Front end frame of a stepper motor whose shaft is a ball screw. It carries all the screw's thrust: 1,700 N rearward at rest, 800 N forward.

Zero is the mounting face. It bolts to four M4 threads on a 47.14 mm square, within a 56 mm square, and must offer the NEMA 23 pilot, 38.1 x 1.6 mm. Ahead of it, a 36 H7 bore starting at 8 mm centres the motor; a moving piston comes to 12.5 mm. Two 26 x 8 mm bearings fill the space from 10 mm ahead to 6 mm behind, followed by an M28 x 1 clamping ring 5 mm long. A stop bumper plugs into a 20.5 mm hole at the front.

The stator, bore 35 mm, seats 10 mm behind zero. Its coil ends and posts project 6.2 mm forward, in an eight-sided ring that starts 19.1 mm from the axis and reaches 24.8 mm at its flats and 26.8 mm at its corners. Four M3 screws, one a side pinwheel-wise, 16 mm along and 24.6 mm out, clamp the motor; their heads, 5.6 x 2.4 mm, must lie below the face. The rotor's air gap is 0.05 mm. 2,000 a year.

Die-cast A380 suits this shape at 2,000 a year: the coil room, head pockets and corner scallops come from the die with draft, and only faces and seats carry stock for turning.

The 0.05 mm air gap rules the machining. The 26 mm bearing seat and the 34.99 mm spigot for the stator are turned in one chucking, so rotor and stator share an axis. A 35.96 mm nose, 12 mm long, reaches the centring bore and holds 10 of the bearings' 16 mm, which saves length.

Forward thrust lands on a 2 mm floor round the 20.5 mm hole: 800 / (π x 26 x 2) = 5 MPa in shear. The outer ring presses about 1.3 mm in from the seat's wall, so the floor also bends: 6 x 800 x 1.3 / (π x 26 x 2²) = 19 MPa. Each 1,000 N of the ring's clamping adds 24 MPa; A380 yields at about 160 MPa. Rearward thrust goes through the M28 x 1 thread behind the bearings. The ears are 4.8 mm thick, with scallops that give the M4 heads a flat seat. The coil room is 6.5 mm deep and leaves 3.5 mm of wall, but only about 1.2 mm beside each head pocket. Pockets 2.8 mm deep sink the clamping heads 0.4 mm. Paint finishes the outside.

The model, in CadQuery:

```python
"""Front bell. z = 0 is the motor's face, with its NEMA 23 pilot and holes."""

import math
import cadquery as cq

FRAME = 56
MOUNT_PITCH = 47.14
MOUNT_HOLE = 5
PILOT_D = 38.1
PILOT_H = 1.6
EDGE = 0.3  # broken edges
LEAD_IN = 0.5
RETAINER_THREAD = (28, 1)
BODY_L = 113
BORE_D = 36  # H7: the bore ahead, which guides the piston and centres the motor
REGISTER_D = BORE_D - 0.04  # the motor's nose, which enters that bore
FRONT_FLANGE_T = 9
REAR_FLANGE_T = 8
RELIEF_W = 1.6  # thread reliefs
THRUST = (10, 26, 8, 15.1, 21.4)  # sealed, and matched face to face: clamped solid, the pair has its preload
RETAINER_T = 5
FRONT_BELL_L = 10
EAR_T = 4.8
EAR_R = 3
MOTOR_STEP = 18.8  # from the axis to the walls of the corner scallops
MOTOR_STEP_R = 4.8
MOTOR_EDGE_R = 2
DRAFT_OUT, DRAFT_IN = 1.5, 3
CAST_R = 0.6  # inside corners of the castings
TIE_ALONG, TIE_OUT = 16, 24.6  # a tie screw's place, along a side and out from the axis
TIE_HOLE = 3.2
TIE_POCKET_W, TIE_POCKET_DEPTH = 7.5, 2.8  # the heads lie 0.4 under the motor's face
ROOM = 25.3  # half the width of the eight-sided room for the coil ends
ROOM_R = 2
FRONT_ROOM_DEPTH = 6.5
HUB_D = 36.4
CENTRING_H, CENTRING_EDGE = 1, 0.2  # spigots in the stator's honed bore
CENTRING_D = 34.99  # js6, and square at its root, where the stator's teeth seat
NOSE_D, NOSE_L = REGISTER_D, 12
NOSE_HOLE = 20.5
BODY_Y = FRONT_FLANGE_T
REAR_FLANGE_Y = BODY_Y + BODY_L
MOTOR_Y = REAR_FLANGE_Y + REAR_FLANGE_T
STACK_Y = MOTOR_Y + FRONT_BELL_L
LOCKNUT_Y = STACK_Y + CENTRING_H - RETAINER_T
THRUST_Y = LOCKNUT_Y - 2 * THRUST[2]


def polar(radius, angle):
    return radius * math.cos(math.radians(angle)), radius * math.sin(math.radians(angle))


def turned(point, angle):
    c, s = polar(1, angle)
    return point[0] * c - point[1] * s, point[0] * s + point[1] * c


def square(pitch):
    return [turned((pitch / 2, pitch / 2), 90 * k) for k in range(4)]


MOUNT_HOLES = square(MOUNT_PITCH)
TIE_SCREWS = [turned((-TIE_ALONG, TIE_OUT), 90 * k) for k in range(4)]


def half_section(points):
    """A turned piece's section from (diameter, z) corners."""
    return cq.Workplane("XZ").polyline([(d / 2, z) for d, z in points]).close()


def stepped_corners(width, step, step_r, edge_r):
    """Corners (x, y, radius) of a square with a rounded step in each corner, anticlockwise."""
    quarter = [(width / 2, step, edge_r), (step, step, step_r), (step, width / 2, edge_r)]
    return [(*turned((x, y), 90 * k), r) for k in range(4) for x, y, r in quarter]


def rounded_outline(corners):
    points = [c[:2] for c in corners]
    outline = cq.Sketch().polygon(points + points[:1])
    for radius in sorted({c[2] for c in corners} - {0}):
        spots = [cq.Vector(x, y, 0) for x, y, r in corners if r == radius]
        outline = (
            outline.reset()
            .vertices()
            .filter(lambda v: any((v.Center() - s).Length < 1e-6 for s in spots))
            .fillet(radius)
        )
    return outline.reset()


MOTOR_CORNERS = stepped_corners(FRAME, MOTOR_STEP, MOTOR_STEP_R, MOTOR_EDGE_R)


def octagon(half_width, radius=0):
    return [(*polar(half_width / math.cos(math.pi / 8), 22.5 + 45 * k), radius) for k in range(8)]


def coil_room(z, depth):
    """The room for the coil ends round a bell's hub, sunk from z by depth (negative: toward -z)."""
    grow = 2 * abs(depth) * math.tan(math.radians(DRAFT_IN))
    hub = half_section([(0, z), (HUB_D, z), (HUB_D + grow, z + depth), (0, z + depth)]).revolve()
    return (
        cq.Workplane("XY", origin=(0, 0, z))
        .placeSketch(rounded_outline(octagon(ROOM, ROOM_R)))
        .extrude(depth, taper=DRAFT_IN)
        .cut(hub)
        .faces("<Z" if depth < 0 else ">Z")
        .edges()
        .fillet(0.8)
    )


def front_bell_shell():
    """The front bell between its two faces, as the die forms it; the die parts behind the ears."""
    room = coil_room(FRONT_BELL_L, -FRONT_ROOM_DEPTH)
    pocket = (  # for a tie screw's head
        cq.Workplane("XY")
        .center(TIE_OUT + TIE_POCKET_W / 2, TIE_ALONG)
        .slot2D(2 * TIE_POCKET_W, TIE_POCKET_W)
        .extrude(TIE_POCKET_DEPTH, taper=DRAFT_IN)
        .faces(">Z")
        .edges()
        .fillet(CAST_R)
    )
    ears = (
        cq.Workplane("XY", origin=(0, 0, EAR_T))
        .placeSketch(cq.Sketch().rect(FRAME, FRAME).vertices().fillet(EAR_R).reset())
        .extrude(-EAR_T, taper=DRAFT_OUT)
    )
    body = (
        cq.Workplane("XY", origin=(0, 0, EAR_T))
        .placeSketch(rounded_outline(MOTOR_CORNERS))
        .extrude(FRONT_BELL_L - EAR_T, taper=DRAFT_OUT)
    )
    shell = ears.union(body).cut(room)
    for k in range(4):
        shell = shell.cut(pocket.rotate((0, 0, 0), (0, 0, 1), 90 * k))
    return shell


FRONT_HUB_TOP = FRONT_BELL_L + CENTRING_H
THRUST_FLOOR = THRUST_Y - MOTOR_Y
THRUST_TOP = LOCKNUT_Y - MOTOR_Y - RELIEF_W

d = RETAINER_THREAD[0]
nose = half_section([
    (0, -NOSE_L), (NOSE_D - 2 * LEAD_IN, -NOSE_L), (NOSE_D, LEAD_IN - NOSE_L), (NOSE_D, -PILOT_H),
    (PILOT_D - 2 * EDGE, -PILOT_H), (PILOT_D, EDGE - PILOT_H), (PILOT_D, 0), (0, 0),
]).revolve()
spigot = half_section([
    (0, FRONT_BELL_L), (CENTRING_D, FRONT_BELL_L), (CENTRING_D, FRONT_HUB_TOP - CENTRING_EDGE),
    (CENTRING_D - 2 * CENTRING_EDGE, FRONT_HUB_TOP), (0, FRONT_HUB_TOP),
]).revolve()
bore = half_section([
    (0, -NOSE_L), (NOSE_HOLE, -NOSE_L), (NOSE_HOLE, THRUST_FLOOR), (THRUST[1], THRUST_FLOOR),
    (THRUST[1], THRUST_TOP - LEAD_IN), (THRUST[1] + 2 * LEAD_IN, THRUST_TOP), (d + 0.2, THRUST_TOP),
    (d + 0.2, THRUST_TOP + RELIEF_W), (d, THRUST_TOP + RELIEF_W), (d, FRONT_HUB_TOP - 0.2),
    (d + 0.4, FRONT_HUB_TOP), (0, FRONT_HUB_TOP),
]).revolve()

bell = (
    front_bell_shell()
    .union(nose)
    .union(spigot)
    .cut(bore)
    .copyWorkplane(cq.Workplane("XY", origin=(0, 0, FRONT_BELL_L)))
    .pushPoints(MOUNT_HOLES)
    .hole(MOUNT_HOLE)
    .pushPoints(TIE_SCREWS)
    .hole(TIE_HOLE)
)

result = bell
```
